Side plate of a belt track for wet pipes; it carries wheels and gears. 36 a year. Positions (y, z) from its middle, in mm.
- Drive shaft (-147.5, 0): bearing 15 x 28 x 7, seal 28 x 4 inboard.
- Idle gear's 8 mm pin (-113.75, 0): 1,900 N. Bearing 10 x 26 x 8 (-88.25, 0).
- Gears, module 1.5, 28/17/17 teeth: 12 to 20 from the inner face.
- Idler's 12 mm axle (147.5, 0): adjusts -2.5/+3, M5 screw.
- Body: M4 y -103, -20, 63, z ±24.9; 4 mm dowels (-50, -24.9), (50, 24.9).
- Motor mount: M4 (-56, 0), dowels (-56, ±17.5).
- Strip tabs 24 x 1.5 x 2.3: (±82, ±29.25).
- Outside: M3 (-124.5, ±21), (-67.5, ±9), (134, ±13); M6 y ±14, ±32; M12 gland y 99.
- Centre: 12 mm pin, head 14.5 x 2, on the upper track; a 12 x 5 plug on both lower tracks.
- Cleats reach 41 from the wheel axes; the pipe wall passes close outside.

Water and grit reach every face, so the plate is 304 stainless, milled from flat bar. All seats are cut from the inner side in one set-up, which keeps the gear centres true.

It is 15 mm thick because three things stack at the drive shaft: a 10.7 mm seat for bearing and seal, a 0.8 mm shoulder, and a gear room sunk 3.5 mm into the outside. The seal stands 0.3 mm proud.

Under the gears 11.5 mm of metal remains to grip the idle pin. The gear's middle is 4.5 mm from that floor, so the pin sees 1,900 x 4.5 / 50 = 170 MPa.

The ends are rounded to 35.5 mm, 5.5 mm inside the cleats' tips. A 6 mm chamfer round the outside clears the curved wall. The idler's axle slides in a 12.1 mm slot, and its tension screw sits in a counterbore in the plate's end. The motor mount's screw head is sunk 9.5 mm.

The part in CadQuery (millimetres):

```python
"""Gear plate. y and z count from its middle, x from the track's middle: the inner face is at x = -23, the outside at x = -38."""

import cadquery as cq

PITCH = {3: 0.5, 4: 0.7, 5: 0.8, 6: 1, 12: 1.5}  # from M12 on they are fine threads, EN 60423
CLEAR = {4: 4.5, 5: 5.5}
COUNTERBORE = {4: 7.6, 5: 9.2}
BEARINGS = {"6000": (10, 26, 8), "6902": (15, 28, 7)}  # all 2RS, clearance C3
LEAD_IN = 0.5  # chamfer of seats and shaft ends
DOWEL_GRIP = 0.02
HOUSING = {size: outside - 0.005 for size, (_, outside, _) in BEARINGS.items()}  # K7
WHEEL_Y = 147.5
SIDE_IN = 23
SIDE_OUT = 38
SIDE_R = 35.5
SIDE_CHAMFER = 6
BODY_Z = 28.5
BELT_STRIP_T = 1.5  # a wheel sinks 1.3 between two cleats, and the strips lie 1.5 under the belt's teeth, so the wheels carry the wall's load
STRIP_TABS = (-82, 82)
STRIP_TAB = (24, 2.3)
TAB_GROOVE = 2.7
SPUR_M = 1.5
GEAR_TEETH = 28
PINION_TEETH = 17
IDLE_Y = -WHEEL_Y + SPUR_M * (GEAR_TEETH + PINION_TEETH) / 2
CROSS_Y = IDLE_Y + SPUR_M * PINION_TEETH
PINION_BACK, PINION_SHIM, SHAFT_SHOULDER = 31.5, 0.5, 5  # from the bevels' apex to the motor's face
MOUNT_Y = CROSS_Y + PINION_BACK + PINION_SHIM + SHAFT_SHOULDER
MOUNT_SINK = 9.5
MOUNT_PINS = 4.75
MOUNT_SCREW, *MOUNT_DOWELS = [(MOUNT_Y - MOUNT_PINS, z) for z in (0, -17.5, 17.5)]
SEAT_DEPTH = 10.2
GEAR_SINK = 3.5
WHEEL_BORE = 26
IDLE_PIN_SEAT = 8 - DOWEL_GRIP
TIE_Z = 24.9
TIE_SCREWS = [(y, z) for y in (-103, -20, 63) for z in (-TIE_Z, TIE_Z)]
TIE_DOWELS = [(-50, -TIE_Z), (50, TIE_Z)]
COVER_SCREWS = [(y, s * z) for y, z in ((-124.5, 21), (-67.5, 9)) for s in (-1, 1)]
TIP_X = 29
TIP_SEAT = WHEEL_Y + 28
OVAL_Y, OVAL_SCREWS = 140, [(-6, -13), (-6, 13)]
TRACK_GLAND_Y, HANGER_SCREWS = 99, (-32, -14, 14, 32)
TRUNNION_D = 12
TRUNNION_HEAD = (14.5, 2)
TRUNNION_SEAT = TRUNNION_D - DOWEL_GRIP

thick = SIDE_OUT - SIDE_IN
tip = WHEEL_Y + SIDE_R
inside = cq.Workplane("YZ", origin=(-SIDE_IN, 0, 0))
# seen from outside, local y runs along -z; all that is cut from here is symmetrical in z
outside = cq.Workplane(cq.Plane(origin=(-SIDE_OUT, 0, 0), xDir=(0, 1, 0), normal=(-1, 0, 0)))


def tap(m, depth):
    """A blind thread, with the core hole running on under it: sizes for cboreHole."""
    return m - PITCH[m], m, depth, depth + 2 * PITCH[m]


plate = (
    cq.Workplane("YZ", origin=(-SIDE_OUT, 0, 0))
    .slot2D(2 * tip, 2 * SIDE_R)
    .extrude(thick)
    .faces("<X")
    .edges()
    .chamfer(SIDE_CHAMFER)
)

# inner face
groove_z = BODY_Z + BELT_STRIP_T + 0.2 - TAB_GROOVE / 2
plate = (
    plate.copyWorkplane(inside)
    # lip seal and bearing
    .pushPoints([(-WHEEL_Y, 0)])
    .cskHole(HOUSING["6902"], HOUSING["6902"] + 2 * LEAD_IN, 90, SEAT_DEPTH + 0.5)
    .pushPoints([(-WHEEL_Y, 0)])
    .hole(WHEEL_BORE)
    # cross shaft's bearing
    .pushPoints([(CROSS_Y, 0)])
    .cskHole(HOUSING["6000"], HOUSING["6000"] + 2 * LEAD_IN, 90, BEARINGS["6000"][2])
    .pushPoints([(CROSS_Y, 0)])
    .hole(21, 9)
    .pushPoints([(CROSS_Y, 0)])
    .hole(14)
    .pushPoints(TIE_DOWELS + MOUNT_DOWELS)
    .hole(4.02, 9)
    # for the belt strips' tabs
    .pushPoints([(y, t * groove_z) for y in STRIP_TABS for t in (-1, 1)])
    .slot2D(STRIP_TAB[0] + TAB_GROOVE, TAB_GROOVE)
    .cutBlind(-(STRIP_TAB[1] + 0.2))
    # the idler's axle slides here
    .pushPoints([(WHEEL_Y + 0.25, 0)])
    .slot2D(5.5 + 12.1, 12.1)
    .cutBlind(-thick)
    .pushPoints(TIE_SCREWS)
    .cboreHole(*tap(4, 8))
    # trunnion: reamed right through, the pin's head lies sunk; plugged on the lower tracks
    .pushPoints([(0, 0)])
    .cboreHole(TRUNNION_SEAT, TRUNNION_HEAD[0] + 0.5, TRUNNION_HEAD[1])
)

# outside
plate = (
    plate.copyWorkplane(outside)
    # gear room
    .pushPoints([(-WHEEL_Y, 0)])
    .circle((SPUR_M * (GEAR_TEETH + 2) + 1.6) / 2)
    .cutBlind(-GEAR_SINK)
    .pushPoints([((IDLE_Y + CROSS_Y) / 2, 0)])
    .slot2D(CROSS_Y - IDLE_Y + SPUR_M * (PINION_TEETH + 2) + 2, SPUR_M * (PINION_TEETH + 2) + 2)
    .cutBlind(-GEAR_SINK)
    .pushPoints([(IDLE_Y, 0)])
    .hole(IDLE_PIN_SEAT)
    .pushPoints([MOUNT_SCREW])
    .cboreHole(CLEAR[4], COUNTERBORE[4], MOUNT_SINK)
    .pushPoints(COVER_SCREWS + [(OVAL_Y + u, v) for u, v in OVAL_SCREWS])
    .cboreHole(*tap(3, 7))
    .pushPoints([(y, 0) for y in HANGER_SCREWS])
    .cboreHole(*tap(6, 10))
    # a gland's thread, and the cable's way on from it
    .pushPoints([(TRACK_GLAND_Y, 0)])
    .cboreHole(12 - PITCH[12], 12, 8)
)

# end holes
plate = (
    plate.copyWorkplane(cq.Workplane("ZX", origin=(-TIP_X, tip, 0)))
    .pushPoints([(0, 0)])
    .cboreHole(CLEAR[5], COUNTERBORE[5], tip - TIP_SEAT, SIDE_R - 4)  # tension screw
    .copyWorkplane(cq.Workplane("XZ", origin=(-TIP_X, -tip, 0)))
    .pushPoints([(0, 0)])
    .hole(COUNTERBORE[5], tip - TIP_SEAT)
    .copyWorkplane(cq.Workplane("XZ", origin=(-TIP_X, -TIP_SEAT, 0)))
    .pushPoints([(0, 0)])
    .cboreHole(*tap(5, 10))  # a spare fixing, plugged by a screw
)

result = plate
```
